Please design the front end cover of a servo motor. It carries the whole motor and holds the shaft's locked bearing. The mounting face is 0, positive into the motor.

- Ahead: a 110 H7 recess, 6 mm deep, and four M8 screws on a 145 mm circle.
- Behind: the motor housing starts at 13 mm, 130 mm across, with a 120 H7 register 6 mm deep.
- Four M5 tie screws arrive through the housing, 58.5 and 36 mm off the centre lines in a pinwheel, and end in this part. Seen from the motor, each is 58.5 mm out along a centre line and 36 mm anticlockwise of it.
- Bearing 25 x 52 x 15 from 6 to 21 mm; lip seal 25 x 40 x 7 from -4.5 to 2.5 mm.
- Windings start at 18 mm outside a 69 mm circle; the rotor's end plate is at 27 mm.

It sees 18 N m, 120 N of axial spring force and a 7.4 kg motor. The housing joint must keep out dust and water. 5,000 a year.

Two registers, a bearing seat and a seal seat must share one axis, while the rest only has to be stiff. At 5,000 a year that suits an A380 die casting with those surfaces turned.

The 109.99 mm pilot and 119.99 mm spigot are each 5 mm long, so neither bottoms in its 6 mm register. The spigot has a groove for a 1.5 mm O-ring. The bearing sits in a 51.98 mm bore between a shoulder at 6 mm and a circlip groove at 21 mm, which locks it both ways. Its boss, 62 mm across, ends at 26 mm, 1 mm short of the rotor's plate.

Between boss and rim the casting is dished from both sides to a 4 mm web with eight ribs inside. Pockets in the corners leave 4 mm floors, so walls stay even and cool evenly. The M5 threads run right through the flange, which gives the tie screws the longest grip available.

The model, in build123d:

```python
"""Front shield."""

from math import cos, radians, sin, tan
from build123d import *

STOCK = 0.5  # left on a die casting where it is machined
DRAFT, CORE_DRAFT, CAST_R, BLEND = 1.5, 3, 0.8, 0.6
SLIP = 0.06
REGISTER_FIT = 0.01
OUTER_FIT = 0.02
TRACK_RELIEF = 0.1
GLAND_DEPTH = 1.2
GLAND_W = 2.2
CLEAR = {3: 3.4, 4: 4.5, 5: 5.5, 6: 6.6, 8: 9}
FLANGE_T = 13
MAIN_BEARING = (25, 52, 15)
MOTOR_SEAL = (25, 40, 7)
CLIP_52 = (55, 46, 2)
CLIP_PLAY = 0.1
FRAME, FRAME_R = 130, 10
PILOT_D, PILOT_H, BOLT_PCD = 110, 5, 145
TIE = (58.5, 36)
REGISTER_D = 120
SPIGOT_H = 5
SPIGOT_BORE = 114
WEB_T, RIB_T, RIBS = 4, 3, 8
X_FRONT_BEARING = 6
FRONT_BOSS = (62, 26)
CORNER_CORE = (57, 57)
CORE_PIN_D = 3.5


def polar(r, angle):
    return r * cos(radians(angle)), r * sin(radians(angle))


def pinwheel(x, y):
    return [(x, y), (-y, x), (-x, -y), (y, -x)]


BOLTS = pinwheel(*polar(BOLT_PCD / 2, 45))
TIES = pinwheel(*TIE)


def stepped(start, steps, side=1, edge=0.5):
    """Points (radius, z) of a turned surface from its steps (diameter, end): side 1 a shaft, -1 a bore. Outside corners are chamfered."""
    points = []
    for k, (d, end) in enumerate(steps):
        for z, way, other in ((start, 1, k - 1), (end, -1, k + 1)):
            rise = side * (d - steps[other][0]) / 2 if 0 <= other < len(steps) else 1e3
            c = min(edge, 0.6 * rise, 0.4 * (end - start))
            points += [(d / 2 - side * c, z), (d / 2, z + way * c)][::way] if c and rise > TRACK_RELIEF else [(d / 2, z)]
        start = end
    return points


def section(outside, inside=None):
    """The half section between two lines of points (radius, z), or between one and the axis."""
    inside = inside or [(0, outside[0][1]), (0, outside[-1][1])]
    with BuildSketch(Plane.XZ) as half:
        with BuildLine():
            Polyline(*outside, *inside[::-1], close=True)
        make_face()
    return half.sketch


def band(d1, d2, z, width):
    """The half section of a plain ring or groove."""
    return section([(max(d1, d2) / 2, z), (max(d1, d2) / 2, z + width)], [(min(d1, d2) / 2, z), (min(d1, d2) / 2, z + width)])


def spigot(d, shoulder, end, play=SLIP):
    """Points of a turned spigot that slips into a bore of d, from its shoulder to its chamfered end."""
    r, way = (d - play) / 2, 1 if end > shoulder else -1
    return [(r, shoulder), (r, end - 0.5 * way), (r - 0.5, end)]


def around(points):
    """All that lies outside a turned surface."""
    return section([(FRAME, points[0][1]), (FRAME, points[-1][1])], points)


def leaning(r, z0, z1, angle):
    """A drafted wall: radius r at z0, growing by the angle on the way to z1."""
    return [(r, z0), (r + abs(z1 - z0) * tan(radians(angle)), z1)]


def spokes(inner, outer, z, turn=0):
    with BuildSketch(Plane.XY.offset(z)) as ribs:
        with PolarLocations((inner + outer) / 2, RIBS, turn):
            Rectangle(outer - inner, RIB_T + 1)
    return ribs.sketch


def cored(d, z0, z1):
    """A tapered core pin that enters at z0."""
    with BuildPart() as pin:
        revolve(section(leaning(d / 2, z0, z1, -2)), Axis.Z)
    return pin.part


def pockets(outline, inner, ribs, bosses, z0, z1, corner=1.5, draft=2):
    """Cores that keep a casting's walls even: what is left of the outline outside a circle, a cross of ribs and round bosses (place, radius), from z0 to its floor at z1."""
    with BuildSketch() as middles:
        add(outline)
        offset(amount=-corner, kind=Kind.INTERSECTION)
        Circle(inner + corner, mode=Mode.SUBTRACT)
        if ribs:
            Rectangle(2 * FRAME, ribs + 2 * corner, mode=Mode.SUBTRACT)
            Rectangle(ribs + 2 * corner, 2 * FRAME, mode=Mode.SUBTRACT)
        for place, radius in bosses:
            with Locations(place):
                Circle(radius + corner, mode=Mode.SUBTRACT)
    cores = []
    for middle in middles.faces().filter_by(lambda face: face.area > 5):
        mouth = Pos(0, 0, z0) * Face(middle.outer_wire().offset_2d(corner))
        with BuildPart() as core:
            extrude(mouth if mouth.normal_at().Z * (z1 - z0) > 0 else -mouth, abs(z1 - z0), taper=draft)
            fillet(core.edges().filter_by_position(Axis.Z, z1 - 0.01, z1 + 0.01), CAST_R)
        cores.append(core.part)
    return cores


def rims(part, z):
    """The round edges that lie at height z."""
    return part.edges().filter_by(GeomType.CIRCLE).filter_by_position(Axis.Z, z, z).filter_by(lambda e: e.is_closed)


def inside_corners(part):
    """The sharp hollow edges, which a casting has rounded."""
    sides = {}
    for face in part.faces():
        for edge in face.edges():
            sides.setdefault(edge, []).append(face)
    corners = []
    for edge, faces in sides.items():
        if len(faces) == 2 and edge.length > 0.01:
            a, b = (face.normal_at(edge @ 0.5) for face in faces)
            if a.dot(b) < 0.9 and a.cross(b).dot(edge % 0.5) < 0:
                corners.append(edge)
    return corners


FRONT_BORE = [(MOTOR_SEAL[1], MOTOR_SEAL[2] - PILOT_H + 0.5), (36, X_FRONT_BEARING - 1), (45, X_FRONT_BEARING), (MAIN_BEARING[1] - OUTER_FIT, FRONT_BOSS[1])]
FRONT_CLIP_GROOVE = (CLIP_52[0], X_FRONT_BEARING + MAIN_BEARING[2], CLIP_52[2] + CLIP_PLAY)
FRONT_GLAND = (REGISTER_D - 2 * GLAND_DEPTH, FLANGE_T + 1.5, GLAND_W)


def front_shield_casting():
    back, floor = FLANGE_T + STOCK, WEB_T - 1
    with BuildSketch() as inside:
        Rectangle(FRAME - 5, FRAME - 5)
        Circle(BOLT_PCD / 2 + 4, mode=Mode.INTERSECT)
    cores = pockets(inside.sketch, 59.5, 22, [(p, 7.2) for p in BOLTS] + [(p, 4.8) for p in TIES], -STOCK, back - 4.5, 1.5)
    with BuildPart() as shield:
        with BuildSketch(Plane.XY.offset(back)):
            RectangleRounded(FRAME, FRAME, FRAME_R)
        extrude(amount=-back - STOCK, taper=DRAFT)
        revolve(section(leaning(PILOT_D / 2 + STOCK, -PILOT_H, 0, DRAFT)), Axis.Z)
        revolve(section(leaning(REGISTER_D / 2 + STOCK, FLANGE_T + SPIGOT_H, back, DRAFT)), Axis.Z)
        # dished on both sides to an even web, ribbed inside, corners cored from the mounting face
        revolve(section(leaning(51, -PILOT_H, -1, -15), leaning(25, -PILOT_H, -1, 15)), Axis.Z, mode=Mode.SUBTRACT)
        revolve(section(leaning(SPIGOT_BORE / 2, FLANGE_T + SPIGOT_H, floor, -2)), Axis.Z, mode=Mode.SUBTRACT)
        revolve(section(leaning(FRONT_BOSS[0] / 2, FRONT_BOSS[1], floor, 2)), Axis.Z)
        fillet(rims(shield, -1) + rims(shield, floor), 1.5)
        extrude(spokes(28, 58, floor - 1), 10, taper=CORE_DRAFT)
        revolve(section([*leaning(MOTOR_SEAL[1] / 2 - STOCK, -PILOT_H, 2, -2), *leaning(17.3, 2, 6.5, 2), *leaning(MAIN_BEARING[1] / 2 - STOCK, FRONT_BOSS[1], 6.5, -DRAFT)[::-1]]), Axis.Z, mode=Mode.SUBTRACT)
        add(cores, mode=Mode.SUBTRACT)
        for places, d, end in ((BOLTS, CLEAR[8] - STOCK, back), (TIES, 3.8, back), (pinwheel(*CORNER_CORE), CORE_PIN_D, back - WEB_T)):
            with Locations(*places):
                add(cored(d, -STOCK, end), mode=Mode.SUBTRACT)
        fillet(inside_corners(shield.part), BLEND)
    return shield.part


with BuildPart() as shield:
    add(front_shield_casting())
    revolve(around(spigot(PILOT_D, 0, -PILOT_H, REGISTER_FIT)), Axis.Z, mode=Mode.SUBTRACT)
    revolve(around(spigot(REGISTER_D, FLANGE_T, FLANGE_T + SPIGOT_H, REGISTER_FIT)), Axis.Z, mode=Mode.SUBTRACT)
    revolve(band(FRAME, *FRONT_GLAND), Axis.Z, mode=Mode.SUBTRACT)
    revolve(section(stepped(-PILOT_H, FRONT_BORE, -1)), Axis.Z, mode=Mode.SUBTRACT)
    revolve(band(0, *FRONT_CLIP_GROOVE), Axis.Z, mode=Mode.SUBTRACT)
    with Locations(*BOLTS):
        Hole(CLEAR[8] / 2)
    with Locations(*TIES):
        Hole(5 / 2)

result = shield.part
```
